The machine bay on a fridge's roof needs a removable lid that lets air in at the front and out behind, keeps fingers from fans and live parts, and can be earthed by an M4 stud; we build 2,000 a year. With x from the centre line and y back from the cabinet's front plane, the lid lies flush behind a front fascia that ends at y 20, inside an outline of x ±348.5 and y 784, on level flanges: front to y 40, an air divider from y 114.7 to 134.7, and 20 wide ones along the sides and rear. M4 threads wait at x ±200 for y 30, 125.7 and 773, and at x ±338.5 for y 515.5, and two fans draw 270 m³/h in ahead of the divider, through a washable filter of 640 x 80 with a magnetic frame that is laid on top.

Flanges support this lid on all sides and across the divider, so it needs none of its own: a flat sheet of 0.8, 693 x 762. It is prepainted DC01 because the filter's magnets need plain steel to hold to. A turret press punches the 132 equal slots.

The slots are 8 wide, which stops a finger, with webs of 6. The front row is the intake. Between the front flange and the divider there is 74.7, so slots 60 long leave about 7 at each end and open nowhere onto the warm side. Its 44 slots give 44 x 466 = 20,500 mm², and 0.075 m³/s passes at 3.7 m/s. Two more rows behind the divider let the warm air out.

The edges stop 1 short of the fascia and the rear, and 2 short of the sides, so the lid drops in without catching. Eight 4.8 holes take the screws, and one more the earth stud.

The model, in FreeCAD:

```python
"""Top cover.

The solid's origin is the middle of the lid's upper face, 402 behind the cabinet's front plane.
The places below count y from the middle of the fridge's depth, 350.5 behind that plane.
"""

import FreeCAD as App
import Part
from FreeCAD import Vector

W, D, H = 697, 867, 2135
X, FRONT, BACK = W / 2, -D / 2, D / 2
FACE = FRONT + 83  # the cabinet's front, on which the gasket seals
Z_DECK = 1852
T = 0.8
LAP = 20
VENT_W, VENT_L, VENT_PITCH = 8, 60, 14
COVER_VENTS = (44, (-273, 10, 80))
CLEAR = 4.8
SHROUD_FRONT = -75
CONDENSER = Vector(-130, -160, Z_DECK)
MID_Y = (FACE + BACK) / 2
COVER = Vector(0, MID_Y + LAP / 2, H)
DIVIDER_Y = CONDENSER.y + SHROUD_FRONT - T
COVER_SCREWS = [Vector(s * x, y, H) for x, y in ((X - 10, 165), (200, FACE + 30), (200, DIVIDER_Y + 11), (200, BACK - 11)) for s in (-1, 1)]
EARTH_SEATS = [Vector(300, 250, H - T)]


def panel(w, h, t):
    """A flat panel by its outside sizes, with its top at z = 0."""
    return Part.makeBox(w, h, t, Vector(-w / 2, -h / 2, -t))


def pierce(piece, place, seats, d, depth=20):
    """Holes on the axes of the seats, in the piece that stands at place."""
    return piece.cut([Part.makeCylinder(d / 2, 2 * depth, s - place - Vector(0, 0, depth)) for s in seats])


def vents(count, rows, length=VENT_L):
    r, y, z = VENT_W / 2, (length - VENT_W) / 2, -2
    slot = Part.Wire([
        Part.LineSegment(Vector(r, -y, z), Vector(r, y, z)).toShape(),
        Part.Arc(Vector(r, y, z), Vector(0, y + r, z), Vector(-r, y, z)).toShape(),
        Part.LineSegment(Vector(-r, y, z), Vector(-r, -y, z)).toShape(),
        Part.Arc(Vector(-r, -y, z), Vector(0, -y - r, z), Vector(r, -y, z)).toShape(),
    ])
    vent = Part.Face(slot).extrude(Vector(0, 0, 4))
    return [vent.translated(Vector((i - (count - 1) / 2) * VENT_PITCH, row, 0)) for row in rows for i in range(count)]


cover = panel(W - 4, BACK - FACE - LAP - 2, T)
cover = cover.cut(vents(COVER_VENTS[0], [y - COVER.y for y in COVER_VENTS[1]]))
cover = pierce(cover, COVER, COVER_SCREWS, CLEAR)
cover = pierce(cover, COVER, EARTH_SEATS, CLEAR, 2)

result = cover
Part.show(result)
```
